Design the sliding member that carries the front wheel of a rubber track and lets the track be tensioned.

- It runs in a fixed housing, 41.5 mm square inside and 219 mm deep, measured from the open mouth to the closed end.
- In front, an upright plate is fixed across its end; at full reach that plate's rear face is 49 mm ahead of the mouth.
- Behind, an 8 mm plate is fixed to it, and a screw pushes on that.
- It must be able to draw back 45 mm from full reach.
- The wheel's axle is 163 mm ahead of the mouth. Climbing a kerb, it can carry half the machine, 1,700 N upward.
- Mud and water get in. We need 600 a year.

A square housing asks for a square slider, which also keeps the wheel from twisting. Standard 40 × 40 hollow section leaves 1.5 mm of play in 41.5 mm. That takes up the tube's tolerance and its coat of powder, and leaves some room for dirt.

The length follows from the travel: 49 mm ahead of the mouth, plus 219 mm of housing, less 45 mm of draw-back and the 8 mm end plate, makes 215 mm. Drawn right back, the front plate still stands 4 mm clear of the mouth. At full reach 174 mm stays inside, counting the end plate, which is more than the 163 mm overhang.

The kerb load gives 1,700 × 163 = 277 N m at the mouth. With a 3 mm wall and the tube's rounded corners the stress is about 60 MPa, so S235 will do. The piece is sawn square at both ends and needs nothing else.

The part in build123d (millimetres):

```python
"""Slider. Origin in the middle of its front end, at the upright plate; z runs back into the housing."""

import math
from build123d import *

HEAVY = 8
SLIDER = 40
SLIDER_WALL = 3
TAKE_UP = 45
CASE_REAR = -218
BRIDGE_Y = -486
SLIDER_REAR = CASE_REAR - TAKE_UP
CUT = Mode.SUBTRACT


def outline(*corners):
    """A face through corners (u, v) or (u, v, radius)."""
    if sum(a[0] * b[1] - a[1] * b[0] for a, b in zip(corners, corners[1:] + corners[:1])) < 0:
        corners = corners[::-1]
    points, runs, edges = [Vector(c[0], c[1]) for c in corners], [], []
    for k, (corner, p) in enumerate(zip(corners, points)):
        a, b = (points[k - 1] - p).normalized(), (points[(k + 1) % len(points)] - p).normalized()
        r, half = corner[2] if len(corner) > 2 else 0, math.radians(a.get_angle(b)) / 2
        back = r / math.tan(half)
        runs.append((p + a * back, p + (a + b).normalized() * (r / math.sin(half) - r), p + b * back) if r else (p,))
    for run, after in zip(runs, runs[1:] + runs[:1]):
        if len(run) == 3:
            edges.append(Edge.make_three_point_arc(*run))
        if (after[0] - run[-1]).length > 1e-6:
            edges.append(Edge.make_line(run[-1], after[0]))
    return Face(Wire(edges))


SLIDER_L = SLIDER_REAR - HEAVY - BRIDGE_Y
w = SLIDER
h = SLIDER
wall = SLIDER_WALL
length = SLIDER_L
start = 0.0
end = 0.0

a, b = (w * math.tan(math.radians(m)) for m in (start, end))
with BuildPart() as part:
    with BuildSketch(Plane.XY.offset(-w)):
        RectangleRounded(w, h, 2 * wall)
        RectangleRounded(w - 2 * wall, h - 2 * wall, wall, mode=CUT)
    extrude(amount=length + 2 * w)
    with BuildSketch(Plane.XZ):
        add(outline((-w, -a), (w, a), (w, length + b), (-w, length - b)))
    extrude(amount=h, both=True, mode=Mode.INTERSECT)

result = part.part
```
